- Carries a chuck's headstock and a sliding tailstock as one unit that lifts off a router table. 200 a year.
- Datum: the table's top, on the chuck's axis, over the middle T-slot. The 12 mm slots run across, 100 mm apart. The table is free for 328 mm to each side and 363 mm fore and aft, but for a tool setter on the front slot, 233 to 300 mm to the left.
- Headstock, at the rear: four M6 screws from below, 41 mm to each side, 175 and 230 mm back; 10 mm pins on the axis at the same distances.
- Two shaft rails, 56 mm to each side: M4 screws 11 mm either side of each rail's line, 25, 175 and 325 mm forward.
- Tailstock lock: an M8 T-nut, 15 mm wide and 6 mm deep under its shoulder, 20 mm right, sliding from 19 to 182 mm forward.
- Loads: 42 N m about the axis, 400 N at the work. Coolant.

Headstock and tailstock must keep their line when the unit is lifted off, so both stand on one plate: 12.7 mm 6061-T6, 164 x 690 mm. Aluminium keeps the plate under 4 kg and, anodised, stands the coolant.

Four M8 bolts hold it, one each over the front and middle slots and two at the rear, behind the headstock and to each side of the axis. Two 12 mm holes, 128 mm apart, take pins that drop into one T-slot and square the unit to the table.

The tailstock's T-slot is cut into the plate itself. It is 10.2 mm wide above and 16 mm below, under lips 6.2 mm thick. The nut's 6 mm then stay 0.5 mm clear of the table.

The plate is machined upside down, so the wide slot and the counterbores for the headstock's screws are cut in one clamping.

The model, in OpenSCAD:

```openscad
// Rotary base. z = 0 is the plate's top, 12.7 mm above the table; x points right and y to the rear.

$fn = 96;
eps = 0.01;

CLEAR_6 = 6.6;
CLEAR_8 = 9;
HEAD_8 = 13;
SINK_6 = 11;
DOWEL = 10;
T_THROAT = 12;
ROTARY_PLATE = 12.7;
T_BOLTS = [[0, -300], [0, 0], [-70, 300], [70, 300]];
TENONS = [[-64, 100], [64, 100]];
HEADSTOCK_SCREWS = [for (x = [-41, 41], y = [175, 230]) [x, y]];
HEADSTOCK_PINS = [[0, 175], [0, 230]];
SHAFT_GAUGE = 56;
SHAFT_MIDDLE = -175;
SHAFT_SCREWS = [for (x = [-11, 11], y = [-150, 0, 150]) [x, y]];
CARRIAGE_Y = [-225, -100];
TAIL_LOCK = [20, -113];
TAIL_RANGE = [T_BOLTS[0][1] + HEAD_8 / 2 - CARRIAGE_Y[0], T_BOLTS[1][1] - HEAD_8 / 2 - CARRIAGE_Y[1]];

// Cuts holes at the points, from one height to another.
module holes(points, d, bottom = -ROTARY_PLATE - eps, top = eps) {
    for (p = points)
        translate([p[0], p[1], bottom])
            cylinder(d = d, h = top - bottom);
}

module plate() {
    translate([-82, -360, -ROTARY_PLATE])
        linear_extrude(ROTARY_PLATE)
            offset(r = 7) offset(delta = -7)
                square([164, 690]);
}

// A slot along y, open at the plate's underside.
module tail_slot(width, top) {
    hull()
        holes([for (y = [TAIL_RANGE[0] - 9, TAIL_RANGE[1] + 9]) TAIL_LOCK + [0, y]], width, top = top);
}

difference() {
    plate();
    holes(T_BOLTS, CLEAR_8);
    for (at = [-SHAFT_GAUGE, SHAFT_GAUGE])
        holes([for (p = SHAFT_SCREWS) p + [at, SHAFT_MIDDLE]], 4);

    // Cap screws from below, with their heads bearing at z = -6
    holes(HEADSTOCK_SCREWS, CLEAR_6);
    holes(HEADSTOCK_SCREWS, SINK_6, top = -6);

    holes(HEADSTOCK_PINS, DOWEL);
    holes(TENONS, T_THROAT);

    // T-slot for the tailstock's lock, shallower than DIN 650 size 10
    tail_slot(10.2, eps);
    tail_slot(16, -6.2);
}
```
